A 2.6 mm screened cable leaves a small vacuum instrument through a 4.7 mm aluminium wall. We need a piece that takes the pull on the cable, keeps it from twisting, and joins its copper braid to the wall electrically. Measure from the wall's outer face and the cable's axis.

The wall has a round-bottomed groove 4 mm wide, centred on the cable and open upward. A flat clamp as long as the wall is thick is screwed down over it and stops 0.9 mm above the axis, on your piece: the wall itself would let it down to 0.7. It must press on both the cable and your piece. Behind the wall there is 2 mm of room before the wires fan out. Outside, allow 4 mm; the cable then bends at 9 mm radius.

The instrument is baked at 80 C, and no glue may carry the load. Quantity: 300 a year.

The braid has to be held by metal alone, so I solder it to a ferrule. Phosphor bronze takes solder well and turns cleanly from rod.

The neck and its lip are 3.9 mm outside, to go into the groove, and 2.6 inside for the cable. With a tolerance of 0.05 either way on neck and groove, a 4 mm neck can be 0.1 too thick to go in; this one is 3.95 at most, and the groove is 3.95 at least. The neck rests on the groove's bottom, so cable and clamp lie 0.05 lower, and the clamp still stands 0.15 clear of the wall. A 5 mm shoulder, 3 long, stops it on the wall's outer face. Its mouth is flared by 0.6, so that the braid doesn't bend over a sharp edge.

A window milled into the top bares the cable. Its flats lie 0.9 above the axis, where the clamp stops, so the clamp squeezes the cable by 0.4 and rests on the flats. That stops the ferrule from turning and earths it. The window is 4.8 long, 0.1 more than the clamp. Behind it a full ring, 0.8 long, remains as the soldering lip; it catches behind the clamp when the cable is pulled.

CAD program (CadQuery, mm):

```python
"""Cable collar. Ferrule with a window on +y that bares the cable. The braid is soldered to its lip, which lies behind the clamp. Shoulder on z = 0"""

import cadquery as cq

SIDE = 45
BREAK = 0.2  # chamfer on small turned edges
BOARD_Z = 2.5
BOARD_T = 0.8
BOARD_TOP = BOARD_Z + BOARD_T
SH_AXIS = 1.4
CABLE_D = 2.6
CABLE_Z = BOARD_TOP + SH_AXIS
BAY_Y = 17.8
CLAMP_T = SIDE / 2 - BAY_Y
CABLE_SQUEEZE = 0.4  # on braid and wires together: a tenth of the cable's section
CLAMP_Z = CABLE_Z + CABLE_D / 2 - CABLE_SQUEEZE
GROOVE_W = 4  # in the wall
NECK_PLAY = 0.1  # neck and groove are each made to 0.05 either way
NECK_D, WINDOW_L, COLLAR_D, COLLAR_L, LIP_L = GROOVE_W - NECK_PLAY, CLAMP_T + 0.1, 5, 3, 0.8
COLLAR_MOUTH = 0.6  # flare where the braid leaves

bore, neck, collar, end = CABLE_D / 2, NECK_D / 2, COLLAR_D / 2, WINDOW_L + LIP_L
section = [
    (bore, -COLLAR_L + COLLAR_MOUTH),
    (bore + COLLAR_MOUTH, -COLLAR_L),
    (collar - BREAK, -COLLAR_L),
    (collar, -COLLAR_L + BREAK),
    (collar, 0),
    (neck, 0),
    (neck, end - BREAK),
    (neck - BREAK, end),
    (bore + BREAK, end),
    (bore, end - BREAK),
]
window = (
    cq.Workplane("XY", origin=(0, CLAMP_Z - CABLE_Z, 0))
    .box(COLLAR_D, COLLAR_D, WINDOW_L, centered=(True, False, False))
)
ferrule = (
    cq.Workplane("XZ")
    .polyline(section)
    .close()
    .revolve(360, (0, 0, 0), (0, 1, 0))
    .cut(window)
)

result = ferrule
```
